Two rails on the keel of a small survey boat carry its battery tray, one on each side of the centreline. 300 rails a year.

Datum: y forward along the boat, z up from the plane it stands on.
- Bulkheads: faces at y -10 and y 316. The rail also spaces them during assembly.
- Keel inside: flat at z 67 up to y 150, then curving up on a 387 mm radius.
- Tray: flat underside at z 88, from y -3 to 183. It is held on each rail by two 3.5 x 16 tapping screws from above, at y 20 and 120, through 2 mm of sheet.
- A strap, 25 mm wide and 1.5 mm thick, passes under the tray at y 163.
- Bilge water must pass at the aft end.
- Load: two 2 kg packs on the pair of rails, with 3 g shocks.

The load is small: 4 kg at 3 g is 118 N, or 59 N a rail. What sets the thickness is the screws, which go into the top edge. In 10 mm ABS sheet a 2.7 mm pilot leaves 3.6 mm on each side. The profile is cut flat, and the 16 mm deep pilots are drilled in a jig, 4.8 mm short of the lower edge.

The ends and the sole stop 0.2 mm short of their neighbours for adhesive. The sole follows the keel's curve. The top is level at z 88 as far as y 200, then climbs to leave a 12 mm high end against the fore bulkhead, where the keel has risen past the tray's level.

A notch 32 mm wide and 4 mm deep lets the strap through, and an 8 mm radius cut from the aft lower corner drains the bilge.

The model, in CadQuery:

```python
"""Stringer, drawn lying flat: x here is the boat's y, y is the boat's z, both from the boat's datum, and z runs through the thickness."""

import math
import cadquery as cq

SKIN = 3  # nominal; the hull is formed keel up over a raised tool, which leaves its bottom the thickest part
KEEL_Z = 64
ROCKER_Y, ROCKER_R = 150, 390
FLOOR_Z = KEEL_Z + SKIN
TAPPING_PILOT = 2.7
PILOT_DEPTH = 16
GLUE_LINE = 0.2
BULKHEAD_T = 4
MAIN_BULKHEAD_Y = -14
FORE_BULKHEAD_Y = 316
BAY_Y = MAIN_BULKHEAD_Y + BULKHEAD_T + GLUE_LINE
LIMBER_R = 8
STRINGER_T = 10
STRINGER_KNEE = 200
STRINGER_TOE = 12
CRADLE_Z = KEEL_Z + 24
BATTERY_Y = 90
CRADLE_SCREWS = (-70, 30)
BELT_Y = 73
BELT_W = 25
BELT_SLOT = 4


def floor_z(y, gap=0):
    """The inside of the keel."""
    radius = ROCKER_R - SKIN - gap
    return KEEL_Z + ROCKER_R - math.sqrt(radius**2 - max(y - ROCKER_Y, 0) ** 2)


def pilot_holes(places, z):
    """Pilot holes for tapping screws, down into an edge that lies at sketch height z."""
    return (
        cq.Workplane("XZ", origin=(0, z, STRINGER_T / 2))
        .pushPoints([(x, 0) for x in places])
        .circle(TAPPING_PILOT / 2)
        .extrude(PILOT_DEPTH)
    )


end, sole = FORE_BULKHEAD_Y - GLUE_LINE, FLOOR_Z + GLUE_LINE
toe = (end, floor_z(end, GLUE_LINE))
middle = (ROCKER_Y + end) / 2
pilots = pilot_holes([BATTERY_Y + y for y in CRADLE_SCREWS], CRADLE_Z)

# a way for the battery strap
belt_way = (
    cq.Workplane("XY", origin=(BATTERY_Y + BELT_Y, CRADLE_Z, 0))
    .rect(BELT_W + 7, 2 * BELT_SLOT)
    .extrude(STRINGER_T)
    .edges("|Z")
    .fillet(2)
)
# and one for bilge water
limber = cq.Workplane("XY", origin=(BAY_Y, sole, 0)).circle(LIMBER_R).extrude(STRINGER_T)

stringer = (
    cq.Workplane("XY")
    .moveTo(*toe)
    .lineTo(end, toe[1] + STRINGER_TOE)
    .lineTo(STRINGER_KNEE, CRADLE_Z)
    .lineTo(BAY_Y, CRADLE_Z)
    .lineTo(BAY_Y, sole)
    .lineTo(ROCKER_Y, sole)
    .threePointArc((middle, floor_z(middle, GLUE_LINE)), toe)
    .close()
    .extrude(STRINGER_T)
    .cut(belt_way)
    .cut(limber)
    .cut(pilots)
)

result = stringer
```
